Dummy steam cylinders sit at both ends of a toy engine's front beam, and children pull on them. Take the lower edge of the beam's end face as datum.

- The beam is 7.5 mm high and 20 mm deep front to back, and runs 42 mm across the engine.
- It has a 1.4 mm pilot for a 2 x 12 mm wood screw, driven from below, 10 mm in from the end face. The screw must not break through the top.
- A coupling pivots under the beam's middle, 21 mm in, 1 mm behind the screw's line. Its strip is 12 mm wide at the pivot and 4 mm wide 23 mm ahead. This part must let it swing 18 degrees and then stop it.
- Room: 9 mm outward from the end face; floor 20 mm down.
- Pull: 90 N sideways.
- Two per engine, 1,000 a year.

A block glued only to the beam's end could peel off under 90 N, so this one reaches underneath. It is beech, with one section that runs 12 mm along the engine: a 20 x 10 mm oval, rebated over the beam's lower edge, with a foot running 14 mm in.

The foot gives 14 x 12 = 168 mm² of glue, an average of 0.5 MPa at 90 N; peel will raise that at the edge. A screw through a 2.2 mm hole backs it up. The foot is 5 mm thick, so 7 mm of the screw enters the 7.5 mm beam. A 2.5 mm radius eases the corner between foot and oval.

The foot's end lies 7 mm from the engine's centreline, where its front corner stops the coupling at 18 degrees.

A constant section can be moulded as a strip along the grain and sawn into 12 mm lengths, and the same part turned round fits the other side. Routing it on end would leave the cutter's radius in the rebate's inner corner, which must be sharp to seat on the beam's square edge. The grain runs along the engine, so the foot is its weak direction in a fall.

The part in OpenSCAD (millimetres):

```openscad
// Cylinder. The origin is the oval's centre, on the plane of the beam's end face and 3.5 mm below its lower edge; z is up.

$fn = 96;

PLATE_W = 42;
PLATE_Z = 27.5;
BEAM_T = 7.5;
BEAM_Z = PLATE_Z - BEAM_T;
CYLINDER_Z = 16.5;
CYLINDER_L = 12;
CYLINDER_W = 10;
CYLINDER_H = 20;
// each cylinder's foot reaches in under the beam
FOOT_Y = 7;
FOOT_T = 5;
FOOT_R = 2.5;
FOOT_SCREW_Y = 11;
FOOT_CLEAR = 2.2;

ledge = BEAM_Z - CYLINDER_Z;
foot_l = PLATE_W / 2 - FOOT_Y;
eps = 0.01;

module oval() {
    hull()
        for (s = [-1, 1])
            translate([0, s * (CYLINDER_H - CYLINDER_W) / 2])
                circle(d = CYLINDER_W);
}

module rebate() {
    translate([0, ledge])
        square([foot_l + eps, CYLINDER_H]);
}

module foot() {
    translate([0, ledge - FOOT_T])
        square([foot_l, FOOT_T]);
}

// An oval, rebated for the end of the front beam, with its foot toward +y.
module profile() {
    difference() {
        // The rebate removes the fillet above the foot and leaves the one below.
        offset(r = -FOOT_R)
            offset(delta = FOOT_R) {
                oval();
                foot();
            }
        rebate();
    }
}

module screw_hole() {
    translate([0, PLATE_W / 2 - FOOT_SCREW_Y, 0])
        cylinder(h = CYLINDER_H, d = FOOT_CLEAR, center = true);
}

difference() {
    rotate([90, 0, 90])
        linear_extrude(height = CYLINDER_L, center = true)
            profile();
    screw_hole();
}
```
